Two contacts carry the charging current, 2 A at 8.4 V, through the wall of a pool robot's sealed head. Design the contact. Outside, the adaptor's plug takes 3 mm round pins, and the tip should stand 7 mm above the wall's outer face. The two are 8 mm apart.

From the outer face inward, the wall is 6 mm thick: first a gland 4.5 mm across and 2.2 deep for a 3 x 1 O-ring, then a bore of 2.64 mm. Inside, it must hold two thin M2.5 nuts, up to 1.6 mm high, with a 0.3 mm solder tag between them. It mustn't turn while they're tightened. The O-ring goes on from the inner end, so nothing there may cut it. Water reaches 0.3 bar, with chlorine. We use 80,000 a year.

The pin stands in chlorinated water and carries only 2 A, so solid 316 does without a plating that could wear off. At 80,000 a year it is headed from wire, and thread and knurl are rolled.

A collar 6 mm across and 1.2 thick seats on the wall's outer face. Above it a 3 mm pin with a rounded tip reaches 7 mm. Below it a smooth 3 mm land, 2.2 mm long, carries the O-ring: 1 mm of cord in a 0.75 mm gap is squeezed by 25%.

Everything further in is thinner than the ring's 3 mm bore, so the ring slides on unharmed. The knurl is 2.7 mm across and bites into the 2.64 mm bore, which stops the pin from turning. The M2.5 thread starts inside the wall and stands out by 3.7 mm, enough for two nuts and the tag at 3.5 mm or less. The first nut clamps the wall against the collar, and the second holds the tag.

The part in CadQuery (millimetres):

```python
"""Charging pin."""

import cadquery as cq

PIN_D = 3
PIN_HEAD_D = 6
PIN_GLAND_DEEP = 2.2
PIN_KNURL_D = 2.7
PIN_THREAD_D = 2.5
PIN_RUN_OUT = 1
PIN_STUD_L = 3.7
PORT_FLOOR_Z = 284
PORT_PIN_UP, PORT_BOSS_Z = 7, 278


def pin_shank(wall, thread_d):
    """The outline (radius, height) from a pin's tip to the rim of its head: thread M2.5, knurl, and the smooth land for its O-ring."""
    r, knurl, tip, step = thread_d / 2, PIN_KNURL_D / 2, -wall - PIN_STUD_L, PIN_RUN_OUT - wall
    return [
        (0, tip),
        (r - 0.3, tip),
        (r, tip + 0.3),
        (r, step - 0.2),
        (knurl, step),
        (knurl, -PIN_GLAND_DEEP - 0.3),
        (PIN_D / 2, -PIN_GLAND_DEEP),
        (PIN_D / 2, 0),
        (PIN_HEAD_D / 2, 0),
    ]


thread_d = PIN_THREAD_D

pin = (
    cq.Workplane("XZ")
    .polyline(pin_shank(PORT_FLOOR_Z - PORT_BOSS_Z, thread_d))
    .lineTo(PIN_HEAD_D / 2, 1.2)
    .lineTo(PIN_D / 2, 1.2)
    .lineTo(PIN_D / 2, PORT_PIN_UP - 0.8)
    .tangentArcPoint((PIN_D / 2 - 0.8, PORT_PIN_UP), relative=False)
    .lineTo(0, PORT_PIN_UP)
    .close()
    .revolve(360, (0, 0, 0), (0, 1, 0))
)

result = pin
```
